The gate of our DN63 vacuum valve is two plates that balls spread apart. This is the rear one: it moves 1.25 mm and braces the seal against the rear port with 1.4 kN.

From the gate's mid-plane:
- port face, Ø64 to Ø78 mm: 13.5 mm
- carrier's face: 4.4 mm
- eight Ø6 mm balls: centres at 3 mm, on a 30 mm radius about a point 5 mm above the plate's centre, 36° and 60° above and below horizontal on both sides. They move 5 mm down to shut.
- stop block: 8.6 mm thick, Ø12 mm bore on centre
- dowel, Ø5.02 mm, 26 mm below centre: ends at 9 mm
- front plate's back: 4.45 mm, other side

A post slides on centre in a bush, Ø8.03 x 10.5 mm. The leaf spring, 68 x 36 mm and 4.2 mm high with its clip, must not stand proud. Vent the shut body to the rear port.

Clean vacuum, 150 °C bake; 600 a year.

Position decides most of this plate. Shut, its back is 5.7 mm from the mid-plane and the port is at 13.5, so it is 7.8 mm thick. At Ø81 mm it covers the whole port face. I turn it from 304 with its sleeve in one piece, then mill the rest.

Each ball has its own race: a 1.55 mm deep pocket, a 20° ramp and a level land 0.3 mm deep. On the land, seal load cannot push the carrier back. A ball bears 1,400 / 8 = 175 N. The race has the ball's own radius, which spreads this load so that the steel can stay unhardened.

The Ø11.92 mm sleeve slides in the stop block. At 8.4 mm long, it ends 0.5 mm short of the front plate. The bush is pressed into its Ø8 mm bore.

The spring lies in a recess 5.4 mm deep, over a 2.4 mm floor. The dowel's hole, Ø5.2 x 5 mm, is blind. A Ø3 mm hole above the recess vents the body.

The part in CadQuery (millimetres):

```python
"""Support plate."""

from math import cos, radians, sin, tan
import cadquery as cq

EDGE = 0.4
SEAT_Y = 13.5
OVERRUN = 5
SPREAD = 1.25
BALL = 6
BALL_R = 30
RAMP = 20
BALLS = [(i * BALL_R * cos(radians(a)), BALL_R * sin(radians(a)) + OVERRUN) for i in (-1, 1) for a in (-60, -36, 36, 60)]
RACE_H, RACE_L, CREST_R = 0.3, OVERRUN + 1, 7  # each ball rolls in a race of its own radius, from pocket to land
DISC_D = 81
DISC_T = SEAT_Y - BALL + RACE_H
SLEEVE_D = 11.92
SLEEVE_L = 8.4
LINER_D = 8
DOWEL_AT = -26
DOWEL_HOLE, DOWEL_DEPTH = 5.2, 5
LEAF_FLAT = 14
NEST, NEST_R, NEST_FLOOR = (73, 38, 10), 4.5, 2.4  # the leaf spring's recess
VENT_D = 3
BLOCK_TOP = 23


def ball_race():
    """The room that a ball sweeps: pocket, ramp, rounded crest and level land."""
    land = RACE_H - BALL / 2
    slope = radians(RAMP)
    crest = -SPREAD / tan(slope)
    t = CREST_R * tan(slope / 2)  # from the crest's corner to the ends of its arc
    run = (
        cq.Workplane("YZ")
        .moveTo(0, land + SPREAD)
        .lineTo(crest + t * cos(slope), land + t * sin(slope))
        .tangentArcPoint((crest - t, land), relative=False)
        .lineTo(-RACE_L, land)
    )
    pocket_end = cq.Plane((0, 0, land + SPREAD), (1, 0, 0), (0, -cos(slope), -sin(slope)))
    land_end = cq.Plane((0, -RACE_L, land), (1, 0, 0), (0, -1, 0))
    return (
        cq.Workplane(pocket_end)
        .circle(BALL / 2)
        .sweep(run)
        .union(cq.Workplane(pocket_end).sphere(BALL / 2))
        .union(cq.Workplane(land_end).sphere(BALL / 2))
    )


def gate_disc(thick):
    """Either plate: its back, with the ball races and the dowel's hole, lies on z = 0."""
    race = ball_race().val()
    races = cq.Workplane().pushPoints(BALLS).eachpoint(lambda loc: race.moved(loc))
    dowel = cq.Workplane(origin=(0, DOWEL_AT, 0)).circle(DOWEL_HOLE / 2).extrude(DOWEL_DEPTH)
    return (
        cq.Workplane()
        .circle(DISC_D / 2)
        .extrude(thick)
        .edges("%CIRCLE")
        .chamfer(EDGE)
        .cut(races)
        .cut(dowel)
    )


def lozenge(length, width, tip):
    half = [(length / 2, tip / 2), (LEAF_FLAT / 2, width / 2), (-LEAF_FLAT / 2, width / 2), (-length / 2, tip / 2)]
    return half + [(-x, -y) for x, y in half]


nest = (
    cq.Workplane(origin=(0, 0, NEST_FLOOR))
    .polyline(lozenge(*NEST))
    .close()
    .extrude(DISC_T)
    .edges("|Z")
    .fillet(NEST_R)
)

# slides in the stop block, and guides the seal plate's post
sleeve = cq.Workplane().circle(SLEEVE_D / 2).extrude(-SLEEVE_L)

result = (
    gate_disc(DISC_T)
    .cut(nest)
    .union(sleeve)
    .faces(">Z")
    .workplane(origin=(0, 0, DISC_T))
    .hole(LINER_D)
    .pushPoints([(0, BLOCK_TOP + OVERRUN / 2)])
    .hole(VENT_D)  # vents the shut body to the rear port
)
```
